The spindle of an optical encoder carries a glass disc and is turned by a sliding coupling. All positions are in mm back from the front face of the front bearing's inner ring.

- Two bearings, 10 x 22 x 6, at 0 to 6 and 10.2 to 16.2; their inner rings are 13.8 across. A spring pushes the outer rings apart with 30 N, and this part must hold the inner rings against it.
- Coupling: a tongue 12 long that springs in a slot 3.00 ± 0.03 wide. Its tip lies at -3.5 and its disc's face at -7.7; both can move 0.8 either way.
- Glass disc: 60 across, 1.5 thick, front face at 21.85, on 0.1 of elastic adhesive. Its 12 mm bore has a flat 5 from the centre, which must be clocked to the coupling.
- 30 N mm of torque, 3000 rpm, warm and closed in.
- Made 5,000 times a year.

Everything here is round and must run true to the bearings, so the shaft is turned from stainless 303, which cuts freely and sheds no rust near the glass. One ground seat of 10.01 carries both bearings.

A 13.5 shoulder stops the rear inner ring, and a circlip in a 9.6 groove stops the front one, so the 30 N closes between them.

The front end lies at -6.9, which gives the coupling its 0.8 of float. The slot is 5 deep. Its floor at -1.9 leaves 0.8 below the tongue even when that is pushed right in, and 0.8 of metal before the circlip's groove.

The disc needs a flat, square support, so the shaft widens to a table 24 across and 2 thick at 21.75; the adhesive makes up the rest. An 11.94 pilot enters the bore with room for centring under a microscope. Its flat, 4.98 from the centre, is cut square to the slot, and so the disc's tracks follow the coupling.

CAD program (CadQuery, mm):

```python
"""Encoder shaft. z = 0 is its slotted front end and z points to the front, so the front face of the front bearing's inner ring lies at z = -6.9."""

import cadquery as cq

FRONT_L = 55
STACK_L = 150
REAR_L = 86
Z_STACK = -FRONT_L
Z_REAR = Z_STACK - STACK_L
Z_BACK = Z_REAR - REAR_L
LEAD = 0.5  # lead-in chamfers
CODER_BEARING = (10, 22, 6, 13.8)  # 6900
CODER_CLIP = (1, 3.3, 1.8, 1.5, 3, 9.6, 2.4)
CLIP_PLAY = 0.1
Z_SHAFT_END = Z_BACK + 15
BEARING_FIT = 0.01
HOLDER_T = 9
HOLDER_RECESS = 2  # the encoder's pilot
CODER_T = 5
CODER_HUB_H = 13.5
CODER_LIP_T = 2
SPACER_L = 3
CODER_WAVE_H = 1.2
CODER_SPAN = CODER_BEARING[2] + SPACER_L + CODER_WAVE_H
Z_CODER = Z_BACK - HOLDER_T + HOLDER_RECESS
Z_CODER_BACK = Z_CODER - CODER_T
Z_CODER_BEARING = Z_CODER + CODER_HUB_H - CODER_LIP_T
CROSS_T = 2
CROSS_FLOAT = 0.8
DRIVE_SLOT_W = 3
DRIVE_SLOT_DEPTH = 5
Z_CROSS = Z_SHAFT_END - CROSS_FLOAT - CROSS_T / 2
Z_CODER_SHAFT = Z_CROSS - CROSS_T / 2 - CROSS_FLOAT
CODER_NECK_D, CODER_TABLE_D, CODER_TABLE_T = 13.5, 24, 2
LAND_H = 4
MASK, MASK_GAP = (34, 8, 1), 0.25
GLASS_BORE = 12
GLASS_T = 1.5
GLASS_FLAT, GLASS_FLAT_PLAY = 5, 0.02  # a flat in the bore clocks the tracks to the coupling's slot
GLASS_BOND = 0.1
Z_MASK = Z_CODER_BACK - LAND_H - GLASS_BOND
Z_GLASS = Z_MASK - MASK[2] - MASK_GAP


def half_section(points):
    """A closed outline of (radius, z) points, to be revolved about z."""
    return cq.Workplane("XZ").polyline(points).close()


def clip_groove(r, z, clip):
    """A circlip's groove, from z toward the front."""
    top = z + clip[0] + CLIP_PLAY
    return [(r, top), (clip[5] / 2, top), (clip[5] / 2, z), (r, z)]


CODER_SEAT_R = (CODER_BEARING[0] + BEARING_FIT) / 2
CODER_CLIP_AT = Z_CODER_BEARING - Z_CODER_SHAFT
CODER_NECK_AT = CODER_CLIP_AT - CODER_SPAN - CODER_BEARING[2]
CODER_TABLE_AT = Z_GLASS + GLASS_BOND - Z_CODER_SHAFT
CODER_SHAFT_L = GLASS_T + 1 - CODER_TABLE_AT
CODER_PILOT_R, CODER_FLAT = GLASS_BORE / 2 - 0.03, GLASS_FLAT - GLASS_FLAT_PLAY

outline = [(0, 0), (CODER_SEAT_R - LEAD, 0), (CODER_SEAT_R, -LEAD), *clip_groove(CODER_SEAT_R, CODER_CLIP_AT, CODER_CLIP),
           (CODER_SEAT_R, CODER_NECK_AT), (CODER_NECK_D / 2, CODER_NECK_AT), (CODER_NECK_D / 2, CODER_TABLE_AT + CODER_TABLE_T),
           (CODER_TABLE_D / 2, CODER_TABLE_AT + CODER_TABLE_T), (CODER_TABLE_D / 2, CODER_TABLE_AT), (CODER_PILOT_R, CODER_TABLE_AT),
           (CODER_PILOT_R, LEAD - CODER_SHAFT_L), (CODER_PILOT_R - LEAD, -CODER_SHAFT_L), (0, -CODER_SHAFT_L)]
shaft = half_section(outline).revolve(360, (0, 0), (0, 1))

# driven by the coupling
drive_slot = cq.Workplane("XY").rect(DRIVE_SLOT_W, 2 * CODER_BEARING[0]).extrude(-DRIVE_SLOT_DEPTH)

# clocks the disc
flat = (
    cq.Workplane("XY", origin=(0, CODER_FLAT + GLASS_BORE / 2, CODER_TABLE_AT))
    .rect(GLASS_BORE, GLASS_BORE)
    .extrude(-GLASS_BORE)
)

result = shaft.cut(drive_slot).cut(flat)
```
